A compression spring drives our switch over its dead centre. Its fixed end needs a support on the inside of the box's 1.5 mm side wall.

The support's middle plane is 88 mm from the cam's axis, towards the load end and level with it. The spring is 16 mm in outside diameter, centred 15 mm off the wall, and pushes away from the axis with up to 320 N. A flat guide rod runs through it and on through the support: 3 mm thick, its wide side upright, tapering from 10 to 7.6 mm. As the cam turns, the rod slides and leans up to 17 degrees up or down.

It is fixed before the box is painted. Quantity: 2,000 a year.

An angle is enough: a lug to face the spring and a foot on the wall. The lug stands 23 mm off the wall, just covering the spring, and is 24 mm wide, so the coils stay on it as the rod leans.

The rod passes a 10.7 x 3.8 mm slot. Leaning, it takes up to about 10.2 mm of that height, so it never jams.

The spring's 320 N acts 13.5 mm from the middle of the foot. In 3 mm steel that is 320 × 13.5 / 36 = 120 MPa; at 2 mm it would be about 280 MPa, beyond S235.

The thin wall is the weaker partner. I run the foot 42 mm along it, on the side towards which the spring pushes, so the moment presses it down over a long base. It is laser cut, bent once on a 3 mm radius, then spot welded and painted with the box.

The part in CadQuery (millimetres):

```python
"""Spring bracket.

x = 0 is the lug's face to the spring, 86.5 from the cam's axis; x points towards that axis.
y points up, and y = 0 is level with the axis.
z = 0 is the inside of the wall; the lug stands off it towards -z.
WALL_IN and ROD_X count from the middle of the box's width.
"""

import cadquery as cq

WIDTH = 245
SHEET = 1.5
WALL_IN = WIDTH / 2 - SHEET
PLATE = 3  # steel of the mechanism
ROD_X = 106

# inside bend radius PLATE, outside 2 * PLATE
bracket = (
    cq.Workplane("XZ")
    .moveTo(0, -23)
    .lineTo(0, -2 * PLATE)
    .tangentArcPoint((-2 * PLATE, 0), relative=False)
    .lineTo(-42, 0)
    .lineTo(-42, -PLATE)
    .lineTo(-2 * PLATE, -PLATE)
    .tangentArcPoint((-PLATE, -2 * PLATE), relative=False)
    .lineTo(-PLATE, -23)
    .close()
    .extrude(24 / 2, both=True)
)

slot = (
    cq.Workplane("YZ")
    .center(0, ROD_X - WALL_IN)
    .rect(10.7, PLATE + 0.8)
    .extrude(-PLATE)
)

result = bracket.cut(slot)
```
